- The ejector bar of a moulding machine slides on four of these rods behind the moving platen. The rods also hold the two yokes that carry the ejector cylinders.
- Datum: the platen's back face, on the rod's axis. The platen has an M20 thread there, 40 mm deep.
- Ejector bar: 50 mm thick, with bronze bushes of 30 mm bore. It travels 200 mm and needs 5 mm to spare at each end.
- Yoke: lies flat against the rod's far end, with a hole for an M12 screw on the axis and 17 mm under the screw's head.
- Load: each cylinder pushes the bar forward with up to 49 kN. Two rods share the reaction on its yoke, 24.5 kN of pull each.
- Greased, 7 million strokes.
- Needed: 480 a year.

This rod is a slideway and a tension bolt in one. Its length follows from what it carries: 5 + 200 + 50 + 5 = 260 mm between platen and yoke.

I turn it from C45 and grind it to 29.95 mm, which leaves 0.05 mm in the 30 mm bushes. The running surface is induction-hardened to 55 HRC, 1.5 mm deep, because bronze slides on it for 7 million strokes. The ends stay soft, so the threads don't become brittle.

An M20 stud 30 mm long screws into the platen, and the shoulder behind it sets the rod square. The weakest section is the 16.2 mm relief beside that shoulder: 24,500 / 206 mm² = 119 N/mm².

The far end has an M12 thread 26 mm deep for the yoke's screw. A 2 mm chamfer there leads the rod into the bushes.

CAD program (build123d, mm):

```python
"""Ejector guide."""

from build123d import *

X, Y, Z = Vector(1, 0, 0), Vector(0, 1, 0), Vector(0, 0, 1)
CUT = Mode.SUBTRACT
METRIC = {4: (0.7, 4.5, 7, 8, 3), 5: (0.8, 5.5, 8.5, 10, 4), 6: (1, 6.6, 10, 11, 5), 8: (1.25, 9, 13, 14, 6), 10: (1.5, 11, 16, 18, 8), 12: (1.75, 14, 18, 20, 10),
          16: (2, 17.5, 24, 26, 14), 20: (2.5, 22, 30, 33, 17), 24: (3, 26, 36, 40, 19), 30: (3.5, 33, 45, 48, 22), 36: (4, 39, 54, 58, 27)}
FINE = {18: 1, 30: 2}  # fine pitches, by thread size


def plane(axis, at):
    return {"x": Plane.YZ.offset(at), "y": Plane.XZ.offset(-at), "z": Plane.XY.offset(at)}[axis]


def outline(points):
    """A closed sketch through corners (u, v) or (u, v, radius)."""
    with BuildSketch(mode=Mode.PRIVATE) as sketch:
        Polygon(*[p[:2] for p in points], align=None)
        for u, v, *radius in points:
            if any(radius):
                fillet(sketch.vertices().sort_by_distance((u, v, 0))[0], radius[0])
    return sketch.sketch


def pad(axis, sketch, start, end, mode=Mode.ADD):
    extrude(plane(axis, min(start, end)) * sketch, amount=abs(end - start), dir={"x": X, "y": Y, "z": Z}[axis], mode=mode)


def stud(size, length, pitch=None):
    """The start of a turned profile: a threaded end with chamfer and relief, up to a shoulder at 0."""
    pitch = pitch or FINE.get(size) or METRIC[size][0]
    core = size - round(1.5 * pitch, 1)
    return [(-length, core), ((size - core) / 2 - length, size), (-2 * pitch, size), (-2 * pitch, core), (0, core)]


def boss(axis, diameter, start, end, centres=((0, 0),), mode=Mode.ADD):
    with BuildSketch(mode=Mode.PRIVATE) as sketch, Locations(*centres):
        Circle(diameter / 2)
    pad(axis, sketch.sketch, start, end, mode)


def bore(axis, diameter, start, end, centres=((0, 0),)):
    boss(axis, diameter, start, end, centres, CUT)


def turned(axis, profile, mode=Mode.ADD):
    """A solid of revolution about x or z through (position, diameter) or (position, diameter, corner radius)."""
    rows = [(profile[0][0], 0), *profile, (profile[-1][0], 0)]
    corners = [(at, d / 2, *r) if axis == "x" else (d / 2, at, *r) for at, d, *r in rows]
    revolve(Plane.XZ * outline(corners), Axis.X if axis == "x" else Axis.Z, mode=mode)


EJECTOR_GUIDE_L = 260
EJECTOR_GUIDE_D = 29.95
EJECTOR_GUIDE = [*stud(20, 30), (0, EJECTOR_GUIDE_D), (EJECTOR_GUIDE_L - 2, EJECTOR_GUIDE_D), (EJECTOR_GUIDE_L, 28)]

with BuildPart() as rod:
    turned("z", EJECTOR_GUIDE)
    bore("z", 12, EJECTOR_GUIDE_L - 26, EJECTOR_GUIDE_L)

result = rod.part
```
